This base of a splashed 10 kg robotic mower keeps the electronics dry and carries everything else. From the ground under the middle (x left, y to the tail, z up) it takes two 42 mm gearmotors on y 112, z 72, bearing at x ±131 on screws 60 × 40 apart, each wheel loading them with 150 N 36 mm further out; a pack 70 × 95 × 41 from below, centred on y 135, top z 89, shut in by a gasketed cover 110 × 122 on six screws at x ±47, y 83, 135 and 187, z 42; a cutter lift at (0, −38) through a 117 mm opening, with screws on radius 74 at z 116.6; caster bearings 22 × 7 at (±80, −182), z 108 to 143; and sliding 15 mm shell feet at (±102, −150) and (±80, 232). Boards 120 × 140 at (0, 120), z 112, and 76 × 36 at (0, −196), z 134, contacts at (±10, −209.5), z 46, an M22 switch at (78, 178.5), rubber buffers at (±80, −212.5) and a lid at z 120 complete it; 20,000 a year.

So many mounts in one piece call for injection moulding. PP-GF30 is stiff, cheap and indifferent to damp, and the part lies in the shade.

The main walls are 4 mm. The tub is deep at the rear, with its floor at z 42 for motors and battery; in front the floor rises to z 92, above the cutter, except for a small pod in the nose that carries the contacts. The battery bay is folded in from below, so the pack can be changed without opening the lid.

Caster towers and the guides of the shell feet stand on skirted wings outside the tub, so their moving joints need no seal against the electronics. The rim has a groove about 6.3 × 3.4 mm for a 5 mm sponge cord.

A wheel load of 150 N at 36 mm gives 5.4 N m. Over the 40 mm screw spacing that is 135 N, shared by two screws. Ribbed pockets keep these thick seats from sinking; a slide on each side forms them.

The part in CadQuery (millimetres):

```python
"""Lower chassis."""

import math
import cadquery as cq

SIDES = (1, -1)
AXLE_Y, WHEEL_R = 112, 72
CUT_Y = -38
CASTER_X = 80
CASTER_Y = -182
POSTS = [(102, -150), (-102, -150), (80, 232), (-80, 232)]  # the shell's four mounts
WALL = 3
STOUT = 4
DRAFT, PIN_DRAFT, COVE = 1, 0.6, 1.5  # and the radius of the inside corners between walls
O_RING_SET = 0.77
BIG, MEDIUM, SMALL, TINY = (4.2, 16), (3.5, 13), (2.9, 9.5), (2.2, 6.5)  # thread-forming screws
PILOTS = {BIG: 3.3, MEDIUM: 2.8, SMALL: 2.3, TINY: 1.8}
M4_CLEAR = 4.5
NOSE_MAGNET_AT = (0, -196)
RIM_Z, FLOOR_Z, SUMP_Z, POD_Z, TUB_DRAFT = 120, 92, 42, 46, 1.5
TUB = [(120, 205, 30), (120, -105, 30), (48, -150, 25), (48, -230, 20)]
SUMP = [TUB[0], (120, 64, 7.5)]  # the deep rear part, with the gearmotors
POD = [(19, -192, 9), (27, -222, 9)]  # carries the charging strips
FRONT_WING = [(30, -215, 3), (58, -215, 3), (72, -223, 12), (90, -218, 12), (128, -150, 19), (112, -100, 3), (30, -130, 3)]
BUFFER_AT, BUFFER, BUFFER_PEG = (80, -212.5), (28, 11.5, 12), 12  # rubber rings that end the shell's travel in a bump: outside, bore, height
TAIL_WING, WING_SKIRT_Z = [(100, 190, 3), (100, 252, 18), (60, 252, 18), (60, 190, 3)], 102
RIM_W = 8.5
RIM_H = 7
GROOVE_W = 6.2
GROOVE_H = 3.4
RIM_SCREWS = [(s * x, y) for x, y in ((42, 216.5), (131.5, 168), (131.5, 52), (131.5, -22), (131.3, -90), (74, -147.5), (59.5, -205)) for s in SIDES]
PAD_X, PAD, MOTOR_SCREWS = 131, (82, 58), (60, 40)  # the gearmotor's seat
BAY_Y = 135
BAY_TOP = 89
PACK = (70, 95, 41)
PACK_PLUG_Y = 158
PLUG_WINDOW = (44, 29)
COVER = (110, 122)
COVER_SCREWS = [(s * 47, y) for y in (52, 0, -52) for s in SIDES]
CUT_WELL_R, CUT_WELL_Z, CUT_HOLE_R, GUIDE_SCREW_R = 62, 115, 58.5, 74
TOWER_Z, BEARING = (108, 143), (8, 22, 7)  # 608-2RS
SWITCH_AT = (78, 178.5)
SWITCH_BUSH = 22
SWITCH_BEZEL = 32
SWITCH_SEAL = (25, 2)
SWITCH_Z = 49
CONTACT_AT = (10, -209.5)
CONTACT_PEG = 9
PEG_HOLE = 3.2
STUD_SEAL = (7, 1.5)
LOOM_FORKS = [(s * 92, y) for y in (30, -30, -85) for s in SIDES]
MAIN_BOARD = ((120, 140), (0, 120), 112, [(s * 32, y) for y in (-62, 2, 60) for s in SIDES])
SENSOR_BOARD = ((76, 36), NOSE_MAGNET_AT, 134, [(s * 32, y) for y in (12, -12) for s in SIDES])
GEARBOX = (42, 44)
FLANGE_T = 3.5
GUIDE_FLANGE_Z = 116.6
FOOT_D = 15
FOOT_Z = (108, 146)
LIFT_SEAT_Z = 130
LIFT_SPRING = (1.1, 18.6, 6, 27, LIFT_SEAT_Z - FOOT_Z[0])  # 2 to 5 N: the light nose alone draws them through their stroke


def tan(degrees):
    return math.tan(math.radians(degrees))


def polar(r, degrees, centre=(0, 0)):
    return centre[0] + r * math.cos(math.radians(degrees)), centre[1] + r * math.sin(math.radians(degrees))


def whole(half):
    """A symmetric outline from its right half."""
    return [*half, *((-c[0], *c[1:]) for c in reversed(half))]


def oblong(w, l, r=0, at=(0, 0)):
    return [(at[0] + i * w / 2, at[1] + j * l / 2, r) for i, j in ((1, 1), (-1, 1), (-1, -1), (1, -1))]


def corners_of(size, at=(0, 0)):
    return [c[:2] for c in oblong(*size, at=at)]


def group(shapes):
    """Several shapes on one workplane."""
    return cq.Workplane().newObject(shapes)


def outline(corners, inset=0, z=0):
    """A closed outline through corners (x, y) or (x, y, radius), drawn in by inset."""
    points = [cq.Vector(c[0], c[1], z) for c in corners]
    sense = math.copysign(1, sum(a.x * b.y - b.x * a.y for a, b in zip(points, points[1:] + points[:1])))
    runs = []
    for k, p in enumerate(points):
        u, v = (p - points[k - 1]).normalized(), (points[(k + 1) % len(points)] - p).normalized()
        p = p + cq.Vector(-u.y - v.y, u.x + v.x, 0) * (sense * inset / (1 + u.dot(v)))
        if len(corners[k]) > 2 and corners[k][2]:
            r = max(corners[k][2] - inset * sense * math.copysign(1, u.cross(v).z), 0.2)
            half = math.acos(u.dot(v)) / 2
            runs.append([p - u * (r * math.tan(half)), p + (v - u).normalized() * (r * (1 / math.cos(half) - 1)), p + v * (r * math.tan(half))])
        else:
            runs.append([p])
    edges = []
    for run, following in zip(runs, runs[1:] + runs[:1]):
        if len(run) > 1:
            edges.append(cq.Edge.makeThreePointArc(*run))
        edges.append(cq.Edge.makeLine(run[-1], following[0]))
    return cq.Wire.assembleEdges(edges)


def section(*corners):
    """Half the section of a round piece: corners (r, z)."""
    return cq.Workplane("XZ").polyline(corners).close()


def turned(at, *corners):
    """A round piece from half its section."""
    return section(*corners).revolve(360, (0, 0, 0), (0, 1, 0)).translate((*at, 0)).val()


def prism(corners, z0, z1, draft=DRAFT, inset=0, edge=0):
    """A drafted block: the outline holds at z0 and draws in toward z1, where its edge may be rounded."""
    block = cq.Solid.makeLoft([outline(corners, inset, z0), outline(corners, inset + abs(z1 - z0) * tan(draft), z1)], True)
    return cq.Workplane(obj=block).edges(">Z" if z1 > z0 else "<Z").fillet(edge).val() if edge else block


def post(at, d, z0, z1, draft=DRAFT):
    """A round boss or core pin: d holds at z0 and draws in toward z1."""
    (low, r_low), (high, r_high) = sorted([(z0, d / 2), (z1, d / 2 - abs(z1 - z0) * tan(draft))])
    foot = cq.Vector(at[0], at[1], low)
    return cq.Solid.makeCone(r_low, r_high, high - low, foot) if draft else cq.Solid.makeCylinder(d / 2, high - low, foot)


def rib(a, b, t, z0, z1, draft=PIN_DRAFT):
    """A rib from a to b, t thick at its root z0."""
    n = cq.Vector(a[1] - b[1], b[0] - a[0], 0).normalized() * (t / 2)
    return prism([(a[0] + n.x, a[1] + n.y), (a[0] - n.x, a[1] - n.y), (b[0] - n.x, b[1] - n.y), (b[0] + n.x, b[1] + n.y)], z0, z1, draft)


def slab(t, *corners):
    """A radial fin with the outline of section(); t holds at the height of its first corner and is drafted from there."""
    z0, z1 = corners[0][1], max((c[1] for c in corners), key=lambda z: abs(z - corners[0][1]))
    way = math.copysign(1, z1 - z0)
    return section(*corners).extrude(2 * t).translate((0, t, 0)).intersect(cq.Workplane(obj=rib((0, 0), (200, 0), t, z0 - way, z1 + way)))


def gusset(at, degrees, r0, r1, t, z0, z1):
    """A radial rib whose edge falls from z1 at r0 to its root z0 at r1."""
    way = math.copysign(1, z1 - z0)
    fin = slab(t, (r0, z0), (r1, z0), (r1 - 0.03, z0 + way), (r0 + 1, z1), (r0 + 0.2, z1))
    return fin.rotate((0, 0, 0), (0, 0, 1), degrees).translate((*at, 0)).val()


def pilot(at, screw, z0, z1):
    """The cored hole in which a thread-forming screw cuts its thread."""
    return post(at, PILOTS[screw], z0, z1, PIN_DRAFT)


def ring_groove(at, seal, z, way):
    """The groove of an O-ring (bore, cord) in the face at z."""
    bore, cord = seal
    bottom = z + way * O_RING_SET * cord
    return post(at, bore + 2.5 * cord, z, bottom).cut(post(at, bore - 0.2, z, bottom, -DRAFT))


def is_hollow(body, edge, step=0.05):
    """Whether a level edge has material in three of the four quarters around it."""
    middle, up = edge.positionAt(0.5), cq.Vector(0, 0, step)
    across = edge.tangentAt(0.5).cross(cq.Vector(0, 0, 1)).normalized() * step
    return sum(body.isInside(middle + across * i + up * j) for i in SIDES for j in SIDES) == 3


def inside_corners(part, *levels):
    """The hollow edges of a moulding that lie on these levels."""
    return [edge for edge in part.edges().vals() if any(all(abs(edge.positionAt(t).z - z) < 0.01 for t in (0, 0.5, 1)) for z in levels) and is_hollow(part.val(), edge)]


def board_screws(board):
    return [(board[1][0] + x, board[1][1] + y) for x, y in board[3]]


def tub_body(wall=0):
    """The sealed tub, or with wall the room inside it."""
    tub = (
        cq.Workplane(obj=prism(whole(TUB), RIM_Z, FLOOR_Z + wall, TUB_DRAFT, wall, 6 - wall))
        .union(group([prism(whole(SUMP), RIM_Z, SUMP_Z + wall, TUB_DRAFT, wall, 6 - wall)]))
        .union(group([prism(whole(POD), FLOOR_Z + 2 * STOUT, POD_Z + wall, TUB_DRAFT, wall, 5 - wall)]))
        .cut(group([post((0, CUT_Y), 2 * (CUT_WELL_R + wall), FLOOR_Z - 1, CUT_WELL_Z - STOUT + wall, 2)]))
        .cut(group([prism(oblong(PACK[0] + 1.2, PACK[1] + 1.2, 2, (0, BAY_Y)), BAY_TOP + wall, SUMP_Z - 1, -DRAFT, -wall)]))
        .cut(group([prism(oblong(SWITCH_BEZEL + 3, 2 * SWITCH_BEZEL + 3, 2, (SWITCH_AT[0], SWITCH_AT[1] + SWITCH_BEZEL / 2)), SWITCH_Z + wall, SUMP_Z - 1, -2, -wall)]))
    )
    if not wall:
        tub = tub.newObject([edge for edge in inside_corners(tub, FLOOR_Z, CUT_WELL_Z - STOUT) if edge.positionAt(0.5).y < SUMP[1][1] - STOUT]).fillet(COVE)
    return tub


def motor_seat(side):
    """The place of a gearmotor's seat: origin on the axle, z outward."""
    return cq.Location(cq.Plane(origin=(side * PAD_X, AXLE_Y, WHEEL_R), xDir=(0, side, 0), normal=(side, 0, 0)))


def motor_pad_pockets():
    """What a side core takes out of a gearmotor's seat, about that seat."""
    deep = -18
    return (
        cq.Workplane(obj=prism(oblong(PAD[0] - 7, RIM_Z - SUMP_Z - 2 * WALL, 3, (0, (RIM_Z + SUMP_Z) / 2 - WHEEL_R)), 0, deep))
        .cut(group([post((0, 0), GEARBOX[0] + 7, 0, deep, -DRAFT)]))
        .cut(group([post(at, 9, 0, deep, -DRAFT) for at in corners_of(MOTOR_SCREWS)]))
        .cut(group([rib(polar(20, a), polar(60, a), 2, 0, deep, -PIN_DRAFT) for a in (0, 35, 90, 145, 180, 215, 270, 325)]))
        .val()
    )


def motor_pad_holes():
    return [post((0, 0), GEARBOX[0] + 1.2, 0, -20), *(pilot(at, BIG, 0, FLANGE_T - BIG[1]) for at in corners_of(MOTOR_SCREWS))]


def guide_screws():
    return [polar(GUIDE_SCREW_R, 45 + 90 * k, (0, CUT_Y)) for k in range(4)]


def cover_screws():
    return [(x, BAY_Y + y) for x, y in COVER_SCREWS]


def buffer_places():
    return [(s * BUFFER_AT[0], BUFFER_AT[1]) for s in SIDES]


def post_boss(at):
    """Guide of a post's foot, with the lift spring's pocket under it."""
    bore, pocket = FOOT_D / 2 + 0.15, LIFT_SPRING[1] / 2 + 0.7
    return turned(at, (pocket + 0.3, RIM_Z - STOUT), (pocket + 3.2, RIM_Z - STOUT), (pocket + 3.2, RIM_Z), (pocket + 2.8, LIFT_SEAT_Z + WALL), (bore + 3, LIFT_SEAT_Z + WALL), (bore + 2.7, FOOT_Z[1]), (bore, FOOT_Z[1]), (bore + 0.15, LIFT_SEAT_Z), (pocket, LIFT_SEAT_Z))


def bearing_sleeve(at, z0, z1, widest):
    """A hub with a 608 seat at each end, parted at the height widest; the upper seat is deeper, so that the nut can't preload the pair."""
    seat, r, deep = BEARING[1] / 2 - 0.04, BEARING[1] / 2 + 2.9, BEARING[2]
    return turned(at, (seat + 0.5, z0), (r - (widest - z0) * tan(DRAFT), z0), (r, widest), (r - (z1 - widest) * tan(DRAFT), z1), (seat + 0.5, z1), (seat, z1 - 0.5), (seat, z1 - deep - 0.3), (seat - 1.2, z1 - deep - 0.3), (seat - 1.35, widest),
                  (seat - 1.2, z0 + deep), (seat, z0 + deep), (seat, z0 + 0.5))


tub, floor, sump, plate = whole(TUB), FLOOR_Z + STOUT, SUMP_Z + STOUT, RIM_Z - STOUT
casters, contacts = [(s * CASTER_X, CASTER_Y) for s in SIDES], [(s * CONTACT_AT[0], CONTACT_AT[1]) for s in SIDES]

# for the casters, the buffers and the posts: a plate with a skirt
wing_outlines = [[(s * x, y, r) for x, y, r in corners] for corners in (FRONT_WING, TAIL_WING) for s in SIDES]
wings = (
    cq.Workplane()
    .union(group([prism(wing, RIM_Z, WING_SKIRT_Z).cut(prism(wing, plate, WING_SKIRT_Z - 1, -DRAFT, STOUT)) for wing in wing_outlines]))
    .union(group([rib((s * a[0], a[1]), (s * b[0], b[1]), 2.2, plate + 1, WING_SKIRT_Z + 2) for s in SIDES for a, b in (((CASTER_X, CASTER_Y), (44, CASTER_Y)), ((CASTER_X, CASTER_Y), (58, -141)))]))
    .cut(group([post(at, LIFT_SPRING[1] + 4, plate, RIM_Z, 0) for at in POSTS]))
    .union(group([turned(at, (0, RIM_Z), (BUFFER_PEG / 2, RIM_Z), (BUFFER_PEG / 2 - 0.15, RIM_Z + BUFFER[2]), (BUFFER_PEG / 2 - 1, RIM_Z + BUFFER[2] + 1.5), (0, RIM_Z + BUFFER[2] + 1.5)) for at in buffer_places()]))
    .cut(group([post(at, BUFFER_PEG - 2 * WALL, plate, RIM_Z + BUFFER[2] - 1.5) for at in buffer_places()]))
    .cut(group([post(at, BEARING[1] + 2, WING_SKIRT_Z - 1, RIM_Z, 0) for at in casters]))
    .cut(group([post(at, BEARING[1] + 12, WING_SKIRT_Z - 1, TOWER_Z[0] + 2, 20) for at in casters]))
    .union(group([bearing_sleeve(at, *TOWER_Z, RIM_Z) for at in casters] + [post_boss(at) for at in POSTS]))
    .union(group([gusset(at, 90 + math.copysign(1, at[0]) * a, 12, 23, 2.2, RIM_Z - 1, TOWER_Z[1] - 6) for at in casters for a in (5, 265)]))
)

# with the screw lugs and the gearmotors' seats
rim = (
    cq.Workplane(obj=prism(oblong(2 * PAD_X + 10, PAD[0] + 4, at=(0, AXLE_Y)), RIM_Z, SUMP_Z))
    .intersect(group([prism(oblong(2 * PAD_X, 200, at=(0, AXLE_Y)), RIM_Z, SUMP_Z, 0)]))
    .cut(group([prism(oblong(2 * PAD_X - 30, 200, at=(0, AXLE_Y)), RIM_Z + 1, SUMP_Z - 1, 0), *(motor_pad_pockets().moved(motor_seat(s)) for s in SIDES)]))
    .union(group([prism(tub, RIM_Z, RIM_Z - RIM_H, DRAFT, -RIM_W), *(post(at, 10, RIM_Z, RIM_Z - 15) for at in RIM_SCREWS)]))
)

ribs = [*(gusset((0, CUT_Y), a, CUT_WELL_R + 1, 98, 2.2, floor - 1, CUT_WELL_Z - 2) for a in (-22, 22, 158, 202, 248, 292)),
        *(rib((14 * s, -104), (14 * s, -186), 2.2, floor - 1, floor + 8) for s in SIDES),
        *(rib((s * 37.5, y), (s * 117, y), 2.8, sump - 1, BAY_TOP - 4) for s in SIDES for y in (144, 157)),
        *(rib((s * 20, 185), (s * 20, 202), 2.8, sump - 1, BAY_TOP - 4) for s in SIDES),
        *(gusset((s * 117, y), 90 + 90 * s, 0, 18, 2.6, floor - 1, RIM_Z - 5) for s in SIDES for y in (52, 8, -22, -56)),
        *(rib((x + 4 * s, y - 4), (x + 4 * s, y + 4), 2.2, floor - 1, floor + 16) for x, y in LOOM_FORKS for s in SIDES)]
bosses = [*(post(at, 9, GUIDE_FLANGE_Z, floor - 1, -DRAFT) for at in guide_screws()),
          *(post(at, 6.5, MAIN_BOARD[2], BAY_TOP + 1 if at[1] > BAY_Y - PACK[1] / 2 else floor - 1, -DRAFT) for at in board_screws(MAIN_BOARD)),
          *(post(at, 6.5, SENSOR_BOARD[2], FLOOR_Z + 1, -2) for at in board_screws(SENSOR_BOARD)),
          *(post(at, 9, sump + 12, sump - 1, -DRAFT) for at in cover_screws()),
          *(post((x, y + CONTACT_PEG), PEG_HOLE - 0.2, POD_Z + 1, POD_Z - 2) for x, y in contacts)]
pilots = [*(pilot(at, BIG, RIM_Z, RIM_Z - 16) for at in RIM_SCREWS), *(pilot(at, BIG, GUIDE_FLANGE_Z, floor + 2) for at in guide_screws()),
          *(pilot(at, BIG, SUMP_Z, sump + 10.5) for at in cover_screws()),
          *(pilot(at, SMALL, board[2], board[2] - deep) for board, deep in ((MAIN_BOARD, 15), (SENSOR_BOARD, 9)) for at in board_screws(board))]
holes = [post((0, CUT_Y), 2 * CUT_HOLE_R, CUT_WELL_Z - STOUT - 1, CUT_WELL_Z + 1), prism(oblong(*PLUG_WINDOW, 4, (0, PACK_PLUG_Y)), BAY_TOP - 1, BAY_TOP + STOUT + 1),
         post(SWITCH_AT, SWITCH_BUSH + 0.3, SWITCH_Z, SWITCH_Z + STOUT, -PIN_DRAFT), ring_groove(SWITCH_AT, SWITCH_SEAL, SWITCH_Z, 1),
         *(post(at, M4_CLEAR, POD_Z, POD_Z + STOUT, 0) for at in contacts), *(ring_groove(at, STUD_SEAL, POD_Z, 1) for at in contacts),
         *(post(at, 5, FLOOR_Z, SENSOR_BOARD[2] - 11, 1.8) for at in board_screws(SENSOR_BOARD)), *(hole.moved(motor_seat(s)) for s in SIDES for hole in motor_pad_holes())]
groove = (
    cq.Workplane(obj=prism(tub, RIM_Z, RIM_Z - GROOVE_H, 2, -GROOVE_W - 0.1))
    .cut(group([prism(tub, RIM_Z, RIM_Z - GROOVE_H, -2, 0.1)]))
    .edges("<Z")
    .fillet(1)
)

chassis = tub_body().union(rim).union(wings).cut(tub_body(STOUT)).cut(groove)
coves = inside_corners(chassis, floor) + [edge for edge in inside_corners(chassis, sump) if abs(edge.positionAt(0.5).x) < COVER[0] / 2]
chassis = chassis.newObject(coves).fillet(COVE).union(group(ribs + bosses)).cut(group(pilots + holes))

result = chassis
```
